This housing stands on a robot's waist joint and carries the arm. Datum: where waist (z) and shoulder (y) axes cross, x forward, y left.

- Below: waist drive's output, 90 mm wide, face z −84.5, eight M5 on 77 mm, first at 22.5°. The column ends at z −97.
- Left: shoulder drive's output, 63 mm, face y 6, eight M8 on 42 mm, first at 22.5°. A 107 mm hub turns outward of y 42.
- Right: bearing 50 × 65 × 7, outer face y −64.
- Cheeks pass at y ±68.5, joined by a bridge that swings 74 mm from the shoulder axis. The right one's lug, radius 37.5 to 55 and 40° wide, reaches y −53 and swings ±110° from upright.
- Under the rear: waist stop, sole 24 × 46 × 5 from radius 61, M6 at x −69, y ±15.5.
- Inside: board on M3, 51 × 28 apart, centred y −25.5, z 33, reached from outside; leads run from waist to right bearing.
- Over the board: a lid against the dust, seated at radius 59.5, on six M3 at y 0 and ±38, 11° and 147° up from the front.

Joints peak at 154 N m. Grinding dust; 200 yearly.

A hollow body with two crossing joints, at 200 a year, suits a sand casting in A356 round one core, with the seats bored afterwards.

A level barrel, 124 mm across and 134 long, stays 1.5 mm inside each cheek. Its wall is 7 mm, and the neck below has 5 mm. The neck's floor is 7 mm thick for the M5 screws and open in the middle for the leads.

A web carries the shoulder drive on a 74 mm hub, 9.5 mm thick under the M8 heads. The output sits in a 63 mm recess 2.5 mm deep. The left mouth is bored to 111 mm, which leaves 2 mm round the turning hub, with a wider step for a felt ring against the dust.

At the right, the bearing lies between a shoulder and a snap ring. Round it runs a groove 15 mm deep, whose ends meet the lug 0.5° past its travel. The waist stop is let 5 mm into the neck, so the pocket takes its blow. An opening over the top of the barrel gives access to the board.

The part in FreeCAD (millimetres):

```python
"""Shoulder. J1 is the waist joint, J2 the shoulder joint and J3 the elbow."""

import FreeCAD as App
import Part
from FreeCAD import Vector
import math

AFT, LEFT, RIGHT, UP, DOWN = (-1, 0, 0), (0, 1, 0), (0, -1, 0), (0, 0, 1), (0, 0, -1)
PITCH = {3: 0.5, 4: 0.7, 5: 0.8, 6: 1, 8: 1.25, 10: 1.5}
CLEAR = {3: 3.4, 4: 4.5, 5: 5.5, 6: 6.6, 8: 9, 10: 11}
REAM_SPARE = (0.2, 0.6)  # a reamed hole is drilled so much smaller and deeper
LEAD = 0.5  # lead-in chamfer of seats and spigots
BLEND = 5  # where two bodies of a casting meet
STOCK = 2  # machining stock on castings
DRAFT = math.tan(math.radians(1.5))


def polar(r, angle, x=0, y=0):
    return x + r * math.cos(math.radians(angle)), y + r * math.sin(math.radians(angle))


def spots(circle, count, start=0):
    return [polar(circle / 2, start + 360 * k / count) for k in range(count)]


def grid(xs, ys):
    return [(x, y) for x in xs for y in ys]


def on_y(y, places):
    return [(x, y, z) for x, z in places]


def on_z(z, places):
    return [(x, y, z) for x, y in places]


def rounded(x0, x1, y0, y1, r):
    """The corner circles of a rounded rectangle, for outline()."""
    return [(x1 - r, y0 + r, r), (x1 - r, y1 - r, r), (x0 + r, y1 - r, r), (x0 + r, y0 + r, r)]


def sector(inner, outer, first, last, r):
    """The circles of a sector of a ring with rounded corners, for outline()."""
    def corner(at, angle, side):
        return (*polar(at, angle + side * math.degrees(math.asin(r / at))), r)

    return [corner(outer - r, first, 1), (0, 0, outer), corner(outer - r, last, -1),
            corner(inner + r, last, -1), (0, 0, -inner), corner(inner + r, first, 1)]


WAIST_Z, SHOULDER_Z = 205, 302
J2_RANGE = 110
OVERRUN = 0.5  # from the ends of the ranges of J1 to J3 to their buffers
ZERO_PIN = 3
HOLLOW_25_LONG, HOLLOW_25_OUTPUT, HOLLOW_25_CIRCLE = 45.5, 90, 77
CUP_25_LONG, CUP_25_OUTPUT, CUP_25_CIRCLE = 46, 63, 42
SIDE_BEARING = (50, 65, 7)
SNAP_GROOVE, SNAP_SLOT = 66.2, 1.6
BEARING_SUNK, BEARING_PRESS = 3, 0.025  # in the castings: behind the snap ring, and the middle of N6
FELT_SEAT = 3.5
J1_STOP_OUTER = 85
J2_STOP_INNER, J2_STOP_OUTER, J2_STOP_HALF = 37.5, 55, 20
STOP_CORNER = 2
GROOVE_DEEP, GROOVE_PLAY = 15, 1
COLUMN = (142, 134)
LEDGE = 172
BARREL_HALF, SHOULDER_R, SHOULDER_BORE, BARREL_END = 67, 62, 55, 48
NECK_BOTTOM, NECK_WALL = WAIST_Z + 1 - SHOULDER_Z, 5
NECK_ROWS = [(-101, 67.3, 89, 64, 40), (-91, 66.8, 87, 63.5, 39), (-71, 65.6, 67, 62, 36), (-42, 63.8, 61, 60, 34), (0, 60.5, 54, 56, 30)]  # z, front radius, back, half width behind, corner
J1_FACE = LEDGE + HOLLOW_25_LONG - SHOULDER_Z
J1_FLOOR, J1_FLOOR_FACED = 7, 90
REDUCER_SEAT = 52  # J2 and J3, from the middle of the arm
RECESS = 2.5
J2_FACE, J2_WALL, J2_HUB = REDUCER_SEAT - CUP_25_LONG, 9.5, 74
LID_HALF = 57
LID_FRONT = 2
LID_BACK = 24
LID_LAND = (13, 10.5)
LID_DEEP = 2.5
LID_SCREWS = grid((11, 147), (-38, 0, 38))
BOARD_Z = 33
BOARD_Y = -25.5
BOARD_SPOTS = grid((-25.5, 25.5), (-14, 14))
J2_GROOVE = sector(J2_STOP_INNER - GROOVE_PLAY, J2_STOP_OUTER + GROOVE_PLAY,
                   90 - J2_RANGE - OVERRUN - J2_STOP_HALF, 90 + J2_RANGE + OVERRUN + J2_STOP_HALF,
                   STOP_CORNER + GROOVE_PLAY)

# round seats and recesses: diameter, the way they open, mouth, depth, and whether they fit
J2_MOUTH_DEEP, J2_MOUTH_CORED, SIDE_CORED = 27, 107, 54
J2_MOUTH = [(111, LEFT, (0, BARREL_HALF, 0), J2_MOUTH_DEEP), (118, LEFT, (0, BARREL_HALF, 0), FELT_SEAT)]  # room for the hub, seat of the felt ring
SIDE_BORES = [(58, RIGHT, (0, -BARREL_HALF, 0), BARREL_HALF - BARREL_END + 1),
              (SIDE_BEARING[1] - BEARING_PRESS, RIGHT, (0, -BARREL_HALF, 0), BEARING_SUNK + SIDE_BEARING[2], True)]
SHOULDER_BOTTOM_BORES = [(HOLLOW_25_OUTPUT, DOWN, (0, 0, NECK_BOTTOM), J1_FACE - NECK_BOTTOM, True),
                         (62, DOWN, (0, 0, J1_FACE), J1_FLOOR + STOCK + 1)]
J2_SEAT = (CUP_25_OUTPUT, LEFT, (0, J2_FACE + RECESS, 0), RECESS, True)
J2_RIM = (J2_HUB + 2 * STOCK, LEFT, (0, J2_FACE + RECESS + STOCK, 0), STOCK)
J2_SPOTFACE = (58, RIGHT, (0, J2_FACE - J2_WALL - STOCK, 0), STOCK)

# patterns of holes: kind, size, the way they open, mouths, depth, and whether they go through
J1_HOLES = ("clear", 5, DOWN, on_z(J1_FACE, spots(HOLLOW_25_CIRCLE, 8, 22.5)), J1_FLOOR)
FLOOR_CIRCLE, SHOULDER_BRACKET_ANGLE, SHOULDER_EARTH_ANGLE = HOLLOW_25_CIRCLE / 2, 270, 225
FLOOR_TAPS = ("tap", 4, DOWN, on_z(J1_FACE, [polar(FLOOR_CIRCLE, a) for a in (SHOULDER_BRACKET_ANGLE, SHOULDER_EARTH_ANGLE)]), J1_FLOOR)
DOG, DOG_THICK, DOG_SPOTS = (61, J1_STOP_OUTER, 23, 5), 5, grid([69], (-15.5, 15.5))  # the stop dog's sole: from and to, half width, corner
DOG_POCKET = rounded(-DOG[1] - 0.05, 0.05 - DOG[0], -DOG[2] - 0.05, DOG[2] + 0.05, DOG[3])
DOG_TAPS = ("tap", 6, DOWN, [(-x, y, NECK_BOTTOM + DOG_THICK) for x, y in DOG_SPOTS], 9, False)
# the two links of a joint each have one; at the joint's zero a two-pin gauge enters both
SHOULDER_ZEROS = [("ream", ZERO_PIN, LEFT, [(0, COLUMN[1] / 2, NECK_BOTTOM + 3)], ZERO_PIN, False),
                  ("ream", ZERO_PIN, AFT, [(-SHOULDER_R, 4 - BARREL_HALF, 0)], ZERO_PIN, False)]
J2_HOLES = ("clear", 8, LEFT, on_y(J2_FACE, spots(CUP_25_CIRCLE, 8, 22.5)), J2_WALL)
BOARD_PAD = 12.7
BOARD_MOUTHS = [(x, BOARD_Y + y, BOARD_Z) for x, y in BOARD_SPOTS]
BOARD_HOLES = ("tap", 3, UP, BOARD_MOUTHS, 7)
LID_HOLES = [("tap", 3, (polar(1, a)[0], 0, polar(1, a)[1]), on_y(y, [polar(SHOULDER_R - LID_DEEP, a)]), 6) for a, y in LID_SCREWS]


def tangents(circles, inset=0.0):
    """For each circle (x, y, r) of a band laid anticlockwise round them, where the band meets and leaves it. A negative r is a hollow."""
    circles = [(x, y, r - inset) for x, y, r in circles]
    spans = []
    for (x0, y0, r0), (x1, y1, r1) in zip(circles, circles[1:] + circles[:1]):
        normal = math.degrees(math.atan2(y1 - y0, x1 - x0) - math.acos(round((r0 - r1) / math.hypot(x1 - x0, y1 - y0), 12)))
        spans.append((polar(r0, normal, x0, y0), polar(r1, normal, x1, y1), normal))
    arcs = []
    for (x, y, r), before, after in zip(circles, spans[-1:] + spans, spans):
        turn = (after[2] - before[2]) % 360 if r > 0 else -((before[2] - after[2]) % 360)
        arcs.append((before[1], polar(r, before[2] + turn / 2, x, y), after[0]))
    return arcs


def outline(circles, z=0.0, inset=0.0):
    """A wire of arcs of the circles and their common tangents."""
    arcs, edges = tangents(circles, inset), []
    for (start, middle, end), following in zip(arcs, arcs[1:] + arcs[:1]):
        edges.append(Part.Arc(Vector(*start, z), Vector(*middle, z), Vector(*end, z)).toShape())
        if math.dist(end, following[0]) > 0.001:
            edges.append(Part.LineSegment(Vector(*end, z), Vector(*following[0], z)).toShape())
    return Part.Wire(edges)


def prism(circles, low, high):
    return Part.Face(outline(circles, low)).extrude(Vector(0, 0, high - low))


def polygon(points):
    return Part.Face(Part.makePolygon(points + points[:1]))


def eased(rows, count):
    """Rows at even steps, on curves through the given ones that never overshoot them."""
    steps = [math.dist(a, b) for a, b in zip(rows, rows[1:])]
    rates = [[(v - u) / h for u, v in zip(a, b)] for a, b, h in zip(rows, rows[1:], steps)]
    slopes = [rates[0], *([2 * p * q / (p + q) if p * q > 0 else 0 for p, q in zip(a, b)] for a, b in zip(rates, rates[1:])), rates[-1]]
    even = []
    for i in range(count):
        s, k = i * sum(steps) / (count - 1), 0
        while k < len(steps) - 1 and s > steps[k]:
            s, k = s - steps[k], k + 1
        t, h = s / steps[k], steps[k]
        even.append([(1 + 2 * t) * (1 - t) ** 2 * a + t * (1 - t) ** 2 * h * p + t * t * (3 - 2 * t) * b + t * t * (t - 1) * h * q
                     for a, b, p, q in zip(rows[k], rows[k + 1], slopes[k], slopes[k + 1])])
    return even


def turned(profile, way=UP, at=(0, 0, 0)):
    """A solid of revolution from corners (diameter, z)."""
    solid = polygon([Vector(d / 2, 0, z) for d, z in profile]).revolve(Vector(0, 0, 0), Vector(0, 0, 1), 360)
    solid.Placement = App.Placement(Vector(*at), App.Rotation(Vector(0, 0, 1), Vector(*way)))
    return solid


def rod(d, way, start, end, spot=(0, 0)):
    """A cylinder along a main axis, between two coordinates."""
    return Part.makeCylinder(d / 2, end - start, Vector(*spot, 0) + Vector(*way) * start, Vector(*way))


def block(x, y, z):
    return Part.makeBox(x[1] - x[0], y[1] - y[0], z[1] - z[0], Vector(x[0], y[0], z[0]))


def drill(kind, size, out, mouths, depth, through=True):
    """The tools that cut a hole pattern."""
    d = CLEAR[size] if kind == "clear" else size
    floor = [(d, -depth - 1), (0, -depth - 1)]
    if not through:
        drilled = size - (PITCH[size] if kind == "tap" else REAM_SPARE[0])
        deep = depth + (2 * PITCH[size] if kind == "tap" else REAM_SPARE[1])
        floor = [(d, -depth), (drilled, -depth), (drilled, -deep), (0, -deep - 0.3 * drilled)]
    return [turned([(0, 0.6), (d, 0.6), *floor], out, at) for at in mouths]


def bore(d, out, mouth, depth, fit=False):
    """The tool that cuts a round seat, with a lead-in if it fits."""
    rim = [(d + 2 * LEAD + 0.2, 0.1), (d, -LEAD)] if fit else [(d, 0.1)]
    return turned([(0, 0.1), *rim, (d, -depth), (0, -depth)], out, mouth)


def neck_section(z, front, back, half, corner, wall=0.0):
    return outline([(0, 0, front), (corner - back, half - corner, corner), (corner - back, corner - half, corner)], z, wall)


def lid_zone(inset=0.0, sides=0.0):
    """All that lies over the shoulder lid's patch of the barrel, drawn in ahead and behind, and at the sides."""
    corners = [(80, LID_FRONT + inset + 0.6), (80, 90), (-80, 90), (-80, LID_BACK + inset + 1), (0, LID_BACK + inset - 1), (50, LID_FRONT + inset - 0.3)]
    zone = polygon([Vector(x, -70, z) for x, z in corners]).extrude(Vector(0, 140, 0))
    half, reach = LID_HALF + 0.8 - sides, 130
    tip = half - reach * DRAFT
    between = [(0, half), (-reach, tip), (-reach, -tip), (0, -half), (reach, -tip), (reach, tip)]
    return zone.common(polygon([Vector(x, y, 0) for x, y in between]).extrude(Vector(0, 0, 100)))


def barrel_room():
    """The core of a joint's barrel leaves stock at the mouth, where the arm's hub turns."""
    step = BARREL_HALF - J2_MOUTH_DEEP
    return turned([(0, -BARREL_END), (2 * SHOULDER_BORE, -BARREL_END), (2 * SHOULDER_BORE, step + 1), (J2_MOUTH_CORED, step + 3), (J2_MOUTH_CORED, 75), (0, 75)], LEFT)


def shoulder_skin():
    skin = rod(2 * SHOULDER_R, LEFT, -72, 72)
    skin = skin.cut(lid_zone().cut(rod(2 * (SHOULDER_R - LID_DEEP), LEFT, -80, 80)))
    neck = Part.makeLoft([neck_section(*row) for row in eased(NECK_ROWS, 9)], True, False, False, 8)
    skin = skin.fuse(neck)
    # the edges along which the neck meets the barrel
    seams = [e for e in skin.Edges if isinstance(e.Curve, Part.BSplineCurve)
             and all(abs(math.hypot(v.X, v.Z) - SHOULDER_R) < 0.01 for v in e.Vertexes)]
    return skin.makeFillet(BLEND, seams)


def shoulder_room():
    floor = J1_FACE + J1_FLOOR + STOCK
    rows = [(z, front, min(back, 72), half, corner) for z, front, back, half, corner in [(NECK_BOTTOM + 6, *NECK_ROWS[1][1:]), *NECK_ROWS[2:4], (-12, 61, 56, 57, 31)]]
    under_mouth = block((-90, 90), (0, 70), (-99, -30)).cut(rod(2 * SHOULDER_R, LEFT, -80, 80))  # the neck is cored up to the barrel, so that its mouth has one wall all round
    cored = block((-90, 90), (-BARREL_END + 1, REDUCER_SEAT + 1), (-99, -30))
    cored = cored.fuse(block((-90, 90), (-70, 70), (-99, -SHOULDER_R))).fuse(under_mouth).removeSplitter()
    neck = Part.makeLoft([neck_section(*row, wall=NECK_WALL) for row in eased(rows, 7)], True, False, False, 8)

    room = barrel_room().fuse(neck.common(cored))
    room = room.fuse(lid_zone(*LID_LAND).common(rod(2 * SHOULDER_R + 4, LEFT, -80, 80)))
    # J1 hub, pad over the stop dog
    room = room.cut(rod(103, UP, NECK_BOTTOM, floor))
    room = room.cut(block((-90, 4 - DOG[0]), (-DOG[2] - 4, DOG[2] + 4), (NECK_BOTTOM, floor - 1)))
    # web to the J2 hub
    web = block((-70, 70), (-2, 4), (-50, 44)).common(rod(2 * SHOULDER_R + 20, LEFT, -9, 9))
    room = room.cut(web.cut(lid_zone(LID_LAND[0] - 1).cut(rod(2 * SHOULDER_BORE + 2, LEFT, -9, 9))))
    room = room.cut(rod(J2_HUB, LEFT, J2_SPOTFACE[2][1], J2_RIM[2][1]))
    for x, y, z in BOARD_MOUTHS:
        wall = -BARREL_END - 8 if y < BOARD_Y else 2
        room = room.cut(prism([(x, y, 4.5), (x, wall, 4.5)], z - 7, z + STOCK))
    room = room.fuse(rod(SIDE_CORED, LEFT, -75, -BARREL_END))
    return room.fuse(turned([(0, floor + 1), (58, floor + 1), (58, J1_FACE - STOCK), (86, J1_FACE - STOCK), (86, NECK_BOTTOM - 6), (0, NECK_BOTTOM - 6)]))


shoulder = shoulder_skin().cut(shoulder_room())

tools = [
    block((-100, 100), (-100, 100), (NECK_BOTTOM - 20, NECK_BOTTOM)),
    block((-100, 100), (BARREL_HALF, 90), (-110, 100)),
    block((-70, 70), (-80, -BARREL_HALF), (-70, 70)),
    # the track of the stop lug in the barrel's right end
    prism(J2_GROOVE, BARREL_HALF - GROOVE_DEEP, BARREL_HALF + 1).rotated(Vector(0, 0, 0), Vector(1, 0, 0), 90),
    prism(DOG_POCKET, NECK_BOTTOM - 1, NECK_BOTTOM + DOG_THICK),
    rod(J1_FLOOR_FACED, UP, J1_FACE + J1_FLOOR, J1_FACE + J1_FLOOR + 5),
]
tools += [rod(BOARD_PAD, UP, z, z + 5, (x, y)) for x, y, z in BOARD_MOUTHS]
tools += [bore(*seat) for seat in (*SHOULDER_BOTTOM_BORES, *SIDE_BORES, *J2_MOUTH, J2_RIM, J2_SEAT, J2_SPOTFACE)]
# the groove for the snap ring that lies just short of the bearing's face
tools.append(rod(SNAP_GROOVE, LEFT, BEARING_SUNK - BARREL_HALF - SNAP_SLOT, BEARING_SUNK - BARREL_HALF))
for holes in (J1_HOLES, FLOOR_TAPS, DOG_TAPS, J2_HOLES, BOARD_HOLES, *LID_HOLES, *SHOULDER_ZEROS):
    tools += drill(*holes)

for tool in tools:
    shoulder = shoulder.cut(tool)

result = shoulder.removeSplitter()
Part.show(result)
```
